A landing stub screws up under the wing of a 125 kg solar aeroplane, and this piece inside the wing ties it to the spar, a carbon tube 125 mm across. From the spar's axis, the stub's top lies against the wing's flat underside at 70 mm below, centred 20 mm ahead, with a base of 128 × 72 and four M5 screws on 100 (along the chord) × 54; the upper skin is 69.9 mm above, and the wing is bonded together with that flat underside down on a board. The wing droops, so its two outer stubs touch first and share the weight at 2 g: each brings 1230 N up and perhaps 610 N of drag at its sole, 140 mm lower, at -70 to 45 °C, and we need six saddles a year.

Drag matters more than weight here: 610 N × 140 mm = 85 N m tries to lever the stub off, and would pull about 430 N on each of the two screws at one end if no weight pressed the stub against the wing. Each screw therefore gets a threaded insert in a hole 6 wide and 11 deep, in one of two cheeks 12 mm thick that stand over the screw lines and run up to the ring.

The ring is 68 mm wide with a 3.9 mm wall and is bonded on the spar. A plate of 128 × 72 × 3 joins the cheeks and matches the stub's base, so the film is clamped evenly between them. Its flat underside stands on the board during bonding, which sets the stub square without a jig.

PA12 printed from powder makes ring, cheeks and plate in one piece. Six a year would never repay a mould.

The model, in build123d:

```python
"""Stub saddle."""

import math
from build123d import *

SIDES = (-1, 1)  # left, right
BOND = 0.1  # glue line
CLEAR = {3: 3.4, 4: 4.5, 5: 5.5, 6: 6.6}  # clearance holes
DEPTH = 140
FILM = 0.05
SPAR = (125, 122.5)
SADDLE_WALL = 4
STUB_X = -20
STUB_BASE = (128, 72, 6)
STUB_SCREWS = (100, 54)


def polar(radius, degrees):
    return radius * math.cos(math.radians(degrees)), radius * math.sin(math.radians(degrees))


def grid(dx, dy):
    return [(i * dx / 2, j * dy / 2) for i in SIDES for j in SIDES]


UP = (Align.CENTER, Align.CENTER, Align.MIN)


def stub_holes(y):
    return tuple((STUB_X + x, y + v, CLEAR[5]) for x, v in grid(*STUB_SCREWS))


FOOT_FACE = FILM - DEPTH / 2


def stub_foot():
    """A plate and two cheeks under the spar, for a stub's four inserts."""
    front, rear = (STUB_X + side * (STUB_SCREWS[0] / 2 + 8) for side in SIDES)
    with BuildPart() as foot:
        with BuildSketch(Plane.XY.offset(FOOT_FACE)):
            with Locations((STUB_X, 0)):
                RectangleRounded(*STUB_BASE[:2], 8)
        extrude(amount=3)
        with BuildSketch(*[Plane.XZ.offset(side * STUB_SCREWS[1] / 2) for side in SIDES]):
            Polygon((front, FOOT_FACE), (rear, FOOT_FACE), (rear, FOOT_FACE + 22), polar(SPAR[0] / 2 + 1, 200), (front, FOOT_FACE + 14), align=None)
        extrude(amount=6, both=True)
    return foot.part


def stub_insert_holes():
    with BuildPart() as holes:
        with Locations(*[(x, y, FOOT_FACE) for x, y, _ in stub_holes(0)]):
            Cylinder(3, 11, align=UP)
    return holes.part


with BuildPart() as saddle:
    with BuildSketch(Plane.XZ):
        Circle(SPAR[0] / 2 + SADDLE_WALL)
    extrude(amount=STUB_BASE[1] / 2 - 2, both=True)
    add(stub_foot())
    add(stub_insert_holes(), mode=Mode.SUBTRACT)
    with Locations(Rot(90, 0, 0)):
        Cylinder(SPAR[0] / 2 + BOND, SPAR[0], mode=Mode.SUBTRACT)

result = saddle.part
```
